Three indicator lamps on a toy's circuit board have to show as dots in the covers above. This part brings their light up.

- Datum: the board's top face. The lamps stand in a row at 7 mm pitch and need 1 mm of free height.
- The first two dots are holes of 2.3 mm in the front cover. Their seats face down at 7.8 mm, and the dots should end at 10.2 mm.
- The third hole, 2.4 mm, is in a rear cover that is lowered on afterwards.
- Between the second and third dots the covers' end walls reach down to 5.4 mm.
- The part goes into the front cover from below and must not push out through it. It is glued there.
- No load but handling in assembly.
- 200,000 a year, so one piece to handle and not three.

Light needs a clear path of 9 mm or so, and assembly wants a single piece. I join three round rods by a bar, 1.6 x 1.2 mm, low down where it is clear of the covers. Polycarbonate, moulded in a polished tool, carries the light and is tough enough for the thin bar.

Each rod is 2.2 mm across at its foot and 2.8 at its shoulder, 6.4 higher. The first two shoulders meet the seats from below and set the height; a little glue on them, of a kind that does not craze polycarbonate, keeps the part from dropping back. Above each shoulder a 2.2 mm tip, 2.4 long, fills the hole and ends at 10.2 mm. The feet then hang 1.4 mm over the board, clear of the lamps.

The tips have 0.2 mm bevels to find their holes; the third one needs this most, as its cover comes down over it. The mould parts through the rods' axes, so the shoulders need no slides.

The part in CadQuery (millimetres):

```python
"""Light guide. Three rods along +y, on a bar, carry the indicator LEDs' light up to the dots. Their feet are on y = 0, 1.4 mm over the board"""

import cadquery as cq

DOT_PITCH = 7
DOT_D = 2.2
DOT_TOP = 35  # this and the seats' height are counted from the toy's own zero, 24.8 below the board's top face
DOT_SEAT_Z = 32.6
GUIDE_D, GUIDE_L = 2.8, 6.4  # the light guide's rods, up to their shoulders

top = GUIDE_L + DOT_TOP - DOT_SEAT_Z
rod = (
    cq.Workplane("XY")
    .polyline([(0, 0), (DOT_D / 2, 0), (GUIDE_D / 2, GUIDE_L), (DOT_D / 2, GUIDE_L), (DOT_D / 2, top - 0.2), (DOT_D / 2 - 0.2, top), (0, top)])
    .close()
    .revolve(360, (0, 0, 0), (0, 1, 0))
)

guide = cq.Workplane("XY").center(0, 2.4).box(2 * DOT_PITCH, 1.6, 1.2)
for x in (-DOT_PITCH, 0, DOT_PITCH):
    guide = guide.union(rod.translate((x, 0, 0)))

result = guide
```
